On the motor end of a small ball screw, two bearing inner rings and a 6 mm sleeve must be pressed together and stay that way. Please design the nut that does it.

Datum: the sleeve's end face, x pointing away from it along the screw. The thread is M4 x 0.5 and reaches x=4.2, where a coupling hub begins; the hub turns with the screw. Four fixed screw heads, 3.8 mm diameter on a 15 mm circle, stand up to x=−0.2, and the nut turns right beside them. Later a 19.5 mm bore closes round everything.

Thrust is 380 N, reversing with every change of direction, and the nut must not creep. It is tightened with an ordinary spanner, and a technician may reset it, so the fine thread has to survive locking.

Hexagon bar, 10 mm across flats, gives the spanner its grip without milling. The bearing face and thread are cut in one chucking so that the face is square to the thread; a tilted face would bend the screw. The nut must clamp harder than the thrust, or the rings part when it reverses. Free-cutting steel is ample: an 800 N clamp with the whole 380 N on top, over eight threads, shears at about 1180 / (π x 3.4 x 4 x 0.5) = 55 MPa.

Length is 4 mm, which uses nearly all the thread beyond the sleeve and stays 0.2 mm off the hub. The corners are chamfered about 0.4 mm along the axis at both ends. The fixed heads begin at 5.6 mm radius, and at that radius the chamfer leaves 0.5 mm of axial clearance.

To stop creep, one flat has an M2 cross hole through to the thread. The wall there is 3 mm: room for a 2 mm set screw pressing on a 1 mm brass piece, which grips the fine thread without marking it.

CAD program (OpenSCAD, mm):

```openscad
// Lock nut, drawn along z: z = 0 is its end toward the coupling hub, and z = 4 bears on the sleeve (the brief's x = 0).

$fn = 96;
eps = 0.01;

MOUTH = 0.2;  // countersink of a tapped hole, a side
BEARING = [4, 11, 4];  // bore, outside, width
LOCK_NUT = [10, 4, 0.6];  // over flats, length, height of the chamfering cone (it cuts about 0.4 at the corners)
LOCK_SCREW = [2, 2];

flats = LOCK_NUT[0];
length = LOCK_NUT[1];
corner = LOCK_NUT[2];
bore = BEARING[0] / 2;  // M4 x 0.5
r = flats / 2;

// A profile of [radius, z] corners, revolved about z.
module turned(corners) {
    rotate_extrude() polygon(corners);
}

// A metric thread at its major diameter, countersunk.
module tapped_hole(d, depth) {
    r = d / 2;
    turned([
        [0, eps], [r + MOUTH, eps], [r + MOUTH, 0],
        [r, -MOUTH], [r, -depth], [0, -depth]
    ]);
}

difference() {
    intersection() {
        linear_extrude(length) circle(r / cos(30), $fn = 6);
        turned([
            [bore, 0], [r, 0], [r + 2 * corner, corner],
            [r + 2 * corner, length - corner], [r, length], [bore, length]
        ]);
    }
    translate([0, -flats / 2, length / 2])
        rotate([90, 0, 0])
            tapped_hole(LOCK_SCREW[0], flats / 2);
}
```
